- Job: support the middle seam of a transfer cart's trough deck between two cross ribs.
- The deck is 10 mm steel in two halves, which meet on the cart's middle line and are welded there. Its underside at the seam is practically flat over 100 mm of width.
- The ribs are 12 mm plates, 100 mm high at this point, at a pitch of 420 mm. The beam spans from one to the next.
- Load: a round load of 5 t lies along the seam over at least 2 m. The proof load is 1.5 times that, or 36.8 N per mm of seam.
- Indoors, dry.
- 360 a year.

The ribs leave 420 - 12 = 408 mm, so that is the length, sawn to +0/-1 mm so that the beam goes in between them; the end welds bridge the gap. One bay of the proof load is 36.8 x 408 = 15 kN. I want a flat face under the seam and some depth below it, and a channel with its back up gives both without welding or folding. A flat bar would back the seam as well, but has little stiffness.

I take 80 x 45 x 6. The 80 mm back reaches 40 mm to each side of the seam. Spread over the bay, 15 kN gives 15,000 x 408 / 8 = 0.77 kN m. The channel alone has a modulus of about 5,850 mm3 at the tips of its legs, so it sees 131 MPa, without any help from the deck or the welded ends. S235 is enough. The 45 mm legs end well above the ribs' lower edges. The part is a straight saw cut from stock section, with no holes. That section is the rolled U 80 of DIN 1026-1, whose legs taper and are 8 mm thick on average. I draw and reckon them as plain 6 mm legs, which is on the safe side: the rolled section has 6,360 mm3 and sees 120 MPa.

CAD program (build123d, mm):

```python
"""Centre beam. It runs along z, with the top of its back on y = 0; +y points down in the cart."""

from build123d import *

RIB_T = 12
RIB_PITCH = 420
BEAM_W, BEAM_H, BEAM_T = 80, 45, 6
BAY = RIB_PITCH - RIB_T


def mirrored(corners):
    """The corners of a right half, and then those of the left."""
    return [*corners, *[(-x, *rest) for x, *rest in reversed(corners)]]


width = BEAM_W
height = BEAM_H
t = BEAM_T
length = BAY

with BuildPart() as piece:
    with BuildSketch():
        Polygon(*mirrored([(width / 2, 0), (width / 2, height), (width / 2 - t, height), (width / 2 - t, t)]), align=None)
    extrude(amount=length / 2, both=True)

result = piece.part
```
